A delivery robot for factory floors drives, brakes and steers through two wheels, and often turns on the spot. Each needs a tread on its aluminium rim, which is 140 mm in diameter and 45 wide, with a rib round the middle: 146 mm in diameter, 15 wide on top, flanks at 45 degrees. The axle stands 82.5 mm above the floor. A wheel carries 550 N and passes up to 25 N m. The robot counts wheel turns to measure its way, so the rolling radius should stay constant. There are 50 mm of width, centred on the rim. Quantity: 1,200 a year.

The axle's height sets the diameter at 165 mm. An air-filled tyre would change its radius with pressure and could puncture, so this one is solid: 12.5 mm of natural rubber, and 9.5 over the rib.

It is compression moulded straight on to the blasted and primed rim and vulcanised there. That saves a separate fitting step and leaves nothing that can creep round. 25 N m at the 70 mm radius is 357 N, spread over nearly 20,000 mm² of bond: about 0.02 MPa. The rib keys the rubber against side forces in turns.

The tread is as wide as the rim, 45 mm, and the mould parts in its middle plane. Edges with a radius of 7 mm leave a flat of 31 mm on the floor, so less rubber scrubs when the robot turns on the spot.

The part in FreeCAD (millimetres):

```python
"""Tyre. Vulcanised on to the blasted and primed rim."""

import FreeCAD as App
import Part
from FreeCAD import Vector

WHEEL_D = 165
TYRE_W = 45
TYRE_EDGE = 7
RIM_D = 140
RIM_RIB = (146, 15)
RIM_W = TYRE_W


def turned(points):
    """Half a section, (radius, z), revolved about z."""
    corners = [Vector(r, 0, z) for r, z in points]
    face = Part.Face(Part.makePolygon(corners + corners[:1]))
    return face.revolve(Vector(0, 0, 0), Vector(0, 0, 1), 360)


def rim_face():
    """The rim's outside, (radius, z), with a rib whose flanks stand at 45 degrees."""
    rim, rib, half = RIM_D / 2, RIM_RIB[0] / 2, RIM_RIB[1] / 2
    side = [(rim, RIM_W / 2), (rim, half + rib - rim), (rib, half)]
    return [*((r, -z) for r, z in side), *reversed(side)]


def tyre_body():
    body = Part.makeCylinder(WHEEL_D / 2, TYRE_W, Vector(0, 0, -TYRE_W / 2))
    rims = [e for e in body.Edges if isinstance(e.Curve, Part.Circle)]
    return body.makeFillet(TYRE_EDGE, rims)


body = tyre_body()
result = body.cut(turned([(0, -RIM_W / 2), *rim_face(), (0, RIM_W / 2)]))
Part.show(result)
```
